Please design the seal between a throw-away disc filter and the fitting above it in a pipette pump. It must also keep the filter from dropping out when the nose is removed, yet let go at 3 to 5 N.

Datum: the end face of the fitting's socket, z up into it. The socket is 12.0 mm across and 8 mm deep; its end face reaches out to 15.2 mm diameter. The filter's flat disc, 29 mm across, is clamped with its upper face at z = -1.5. Its hub, 6.5 mm across, stands up to z = 6.5. Some makes carry Luer lock lugs on the hub, 7.78 mm across. Air passes at up to 30 kPa above or below atmosphere, and may be damp. The seal stays in the socket through hundreds of filter changes. 20,000 a year.

Sealing and holding are kept apart, so that a gentle pull frees the filter. Silicone, compression moulded, gives the soft lip and comes off the undercut.

The flange does the sealing. It is 1.75 mm thick in a gap of 1.5 mm, a squeeze of 14%, between the disc and the socket's end face. The plug is 12.5 mm across in a 12 mm socket and stays put by friction; its upper edge is bevelled to enter.

The bore is 8.8 mm. Squeezed into the socket it closes to about 8.1 mm and still clears the 7.78 mm lugs. Only one lip, 6 mm across and 0.5 mm thick at its edge, grips the 6.5 mm hub. Its underside slopes, so the hub slides in easily from below. Its top slopes too, from the edge at z = 1.1 mm up to the bore at z = 2.8 mm, because lugs would catch on a flat top on the way out. The edge is thin so that this slope adds no rubber against a plain hub: at 6.5 mm across the lip is 0.9 mm thick, the same as with a flat top and a 0.8 mm edge.

Filters with lugs are not yet served: the slope takes away the catch, but not the squeeze. The rubber between hub and socket, 3.25 mm thick when free, is squeezed to 2.75 mm by a plain hub (15%) but to 2.11 mm at a lug (35%). Such a filter pulls harder than a plain one, probably past 5 N, and may drag the seal out with it. Before the production mould is cut, pulls on trial mouldings with both kinds of hub must settle the lip's diameter for 3 to 5 N.

The part in build123d (millimetres):

```python
"""Filter gasket."""

from build123d import *

WALL = 2
RING_H = 8
GASKET_D = 12
GASKET_Z = -4
GASKET_BORE, GASKET_LIP, GASKET_LIP_Z, GASKET_LIP_W = 8.8, 6, 1.1, 0.5  # the bore clears Luer lock lugs of 7.78
GASKET_LIP_TOP = 2.8  # the lip's top slopes up to the bore here, so that lugs don't catch on the way out
FILTER_T = 5
FILTER_Z = -10.5
SQUEEZE = 0.25


def turned(*profile):
    """A profile of (radius, z), revolved about z."""
    with BuildPart() as solid:
        with BuildSketch(Plane.XZ):
            Polygon(*profile, align=None)
        revolve()
    return solid.part


bore, lip, r = GASKET_BORE / 2, GASKET_LIP / 2, GASKET_D / 2 + SQUEEZE
top, foot = RING_H - 2 * WALL - GASKET_Z - 1, FILTER_Z + FILTER_T - SQUEEZE - GASKET_Z
with BuildPart() as gasket:  # its flange seals on the filter's disc, and only a lip grips the hub
    add(turned((bore, foot), (r + 1.2, foot), (r + 1.2, 0), (r, 0), (r, top - 1), (r - 0.6, top), (bore, top), (bore, GASKET_LIP_TOP), (lip, GASKET_LIP_Z), (lip, GASKET_LIP_Z - GASKET_LIP_W), (bore, 0)))

result = gasket.part
```
